The arm of a filling machine folds up for transport, and its cables must stay connected while it does. Design the pivot it turns on.

Datum is the outer face of the arm's keel, with the axis running inward. The keel is 14 mm thick and bored 14.03 mm. Behind it the lift carriage has an M14 × 1 thread, 9.6 mm deep, and beyond that a cable way. Two cables pass through the pivot, and connectors of 9 × 4.4 mm must be drawn through it one at a time. There is 22 mm of room outside the keel, and 10 mm above and below the axis.

At work the pivot also clamps keel and carriage together. If an axis stalls against an obstacle, it sees either 2 kN of pull or 2.4 kN of shear at the joint face. It is eased and tightened with a spanner, a few times in its life. Indoor use; 60 a year.

One hollow screw can be axle, clamp and cable duct. The connector's diagonal is √(9² + 4.4²) = 10.0 mm, so the bore is 11 mm, with a lead-in at the head.

The bore leaves little metal under the thread: with a 12.77 mm core the ring is 33 mm². A pull of 2 kN gives 60 MPa there and 2.4 kN of shear gives 73 MPa on average. Stainless 303 bears that and machines freely. The thin ring also means a moderate tightening torque, still to be set by test.

The shank is 14 mm in diameter and 22 mm long: 14 through the keel and 8 in the carriage. Its first 12 mm are plain and form the bearing, with 0.03 mm of play. The last 10 mm are threaded, with a chamfered start.

The head is a 17 mm hexagon, 5 mm high, with its corners 9.8 mm from the axis. Turned from hexagon bar, it needs no milling. The part is passivated.

The model, in build123d:

```python
"""Pivot. The keel's outer face is at z = 0; z runs outward, so the head stands above it and the shank points down."""

from build123d import *

RIGHT = (1, 0, 0)
REAR = (0, 1, 0)
UP = (0, 0, 1)
CUT = Mode.SUBTRACT
LEAD_IN = 0.5
KEEL_X = (-2, 12)
PIVOT_D = 14
PIVOT_BORE = 11
PIVOT_HEAD = (17, 5)
PIVOT_GRIP = 8


def spots(way, level, points=((0, 0),)):
    """Places on the face at that level which looks along way; points give the other two coordinates, in the order x, y, z."""
    axis = [abs(v) for v in way].index(1)
    return [Plane((*p[:axis], level, *p[axis:]), x_dir=REAR if axis == 0 else RIGHT, z_dir=way).location for p in points]


def spot(way, level, u=0, v=0):
    return spots(way, level, [(u, v)])[0]


def outline(points, mode=Mode.ADD):
    turn = sum(a[0] * b[1] - a[1] * b[0] for a, b in zip(points, points[1:] + points[:1]))
    Polygon(*(points if turn > 0 else points[::-1]), align=None, mode=mode)


def hole(places, d, depth):
    with Locations(*places):
        Cylinder(d / 2, depth, align=(Align.CENTER, Align.CENTER, Align.MAX), mode=CUT)


def cone(places, d, depth):
    with Locations(*places):
        Cone(d / 2 - depth, d / 2, depth, align=(Align.CENTER, Align.CENTER, Align.MAX), mode=CUT)


def seat(places, d, depth):
    """A bored seat with its lead-in."""
    hole(places, d, depth)
    cone(places, d + 2 * LEAD_IN, LEAD_IN)


def turned(*steps):
    """The half section of a round piece, from its corners (diameter, z), in the plane XZ."""
    with BuildSketch(Plane.XZ) as section:
        outline([(d / 2, z) for d, z in steps])
    return section.sketch


PIVOT_L = KEEL_X[1] - KEEL_X[0] + PIVOT_GRIP
PIVOT_STEPS = [(PIVOT_D - 1.5, -PIVOT_L), (PIVOT_D, 0.75 - PIVOT_L), (PIVOT_D, 0)]

across, high = PIVOT_HEAD
with BuildPart() as pivot:
    with BuildSketch():
        RegularPolygon(across / 2, 6, major_radius=False)
    extrude(amount=high)
    revolve(turned((0, -PIVOT_L), *PIVOT_STEPS, (0, 0)))
    seat([spot(UP, high)], PIVOT_BORE, high + PIVOT_L)

result = pivot.part
```
